Two upright lifting beams stand under the load plate of a 300 kg lift cart. This cross-piece joins them near each end of the plate, keeps them upright and supports the plate between them. The datum is the plate's underside on the cart's centreline. The beams' inner faces are 164 mm to either side. Each beam is 12 mm thick and has two 6.6 mm holes, 22 and 35 mm below the datum. The plate, 6 mm thick, has 5 mm holes 151 mm to either side. At one end of the cart a chain runs round a wheel below: its outside is a 67 mm radius about a point 98.5 mm below the datum and 53 mm toward the cart's middle from the line of the holes. With the load off-centre and the cart braking, one cross-piece may take 2.2 kN at its middle. The yearly need is 400.

This is a short beam with square ends, so it is sawn from 12 × 45 mm flat bar, 328 mm long, and tapped. I use 6061-T6 because the piece is lifted with every load and the stress is low. With 2.2 kN in the middle, the moment is 2,200 × 0.328 / 4 = 180 N m. The section has 12 × 45² / 6 = 4,050 mm³, so it sees 45 MPa.

The 45 mm depth also gives both end screws room, with the lower one 10 mm from the bottom edge. It can't grow much: the lower inner corner passes the chain at about 4 mm.

Each end has two M6 threads, 16 mm deep, one above the other, so the beam can't tip about a single screw. Two M4 threads in the top edge, 10 mm deep, hold the plate down. The bar is symmetrical and fits either way round.

CAD program (CadQuery, mm):

```python
"""Tie. y is up, and the plate's underside is y = 0; z runs along the cart."""

import cadquery as cq

PITCH = {3: 0.5, 4: 0.7, 5: 0.8, 6: 1.0, 8: 1.25, 10: 1.5}  # ISO metric coarse
YOKE_Y = 170
YOKE_T = 12
TIE_H = 45
TIE_SCREW_Y = 151
TIE_BOLT_DROPS = (22, 35)
SIDES = (-1, 1)  # left and right


def facing(origin, z):
    """A place whose z axis points along z."""
    return cq.Location(cq.Plane(origin=origin, normal=z))


def turned(*corners):
    """A round piece, from the (diameter, z) corners of half its section."""
    return (
        cq.Workplane("XZ")
        .polyline([(d / 2, z) for d, z in corners])
        .close()
        .revolve(360, (0, 0), (0, 1))
    )


def blind_thread(d, depth):
    """A tapped hole from z = 0 down, with the drill's run-on and point."""
    core, drilled = d - PITCH[d], depth + 3 * PITCH[d]
    return turned((0, 0), (d, 0), (d, -depth), (core, -depth), (core, -drilled), (0, -drilled - 0.3 * core)).val()


half = YOKE_Y - YOKE_T / 2
tie = cq.Workplane("XY", origin=(0, -TIE_H, 0)).box(2 * half, TIE_H, YOKE_T, centered=(True, False, True))
for side in SIDES:
    for drop in TIE_BOLT_DROPS:
        tie = tie.cut(blind_thread(6, 16).moved(facing((side * half, -drop, 0), (side, 0, 0))))
    tie = tie.cut(blind_thread(4, 10).moved(facing((side * TIE_SCREW_Y, 0, 0), (0, 1, 0))))

result = tie
```
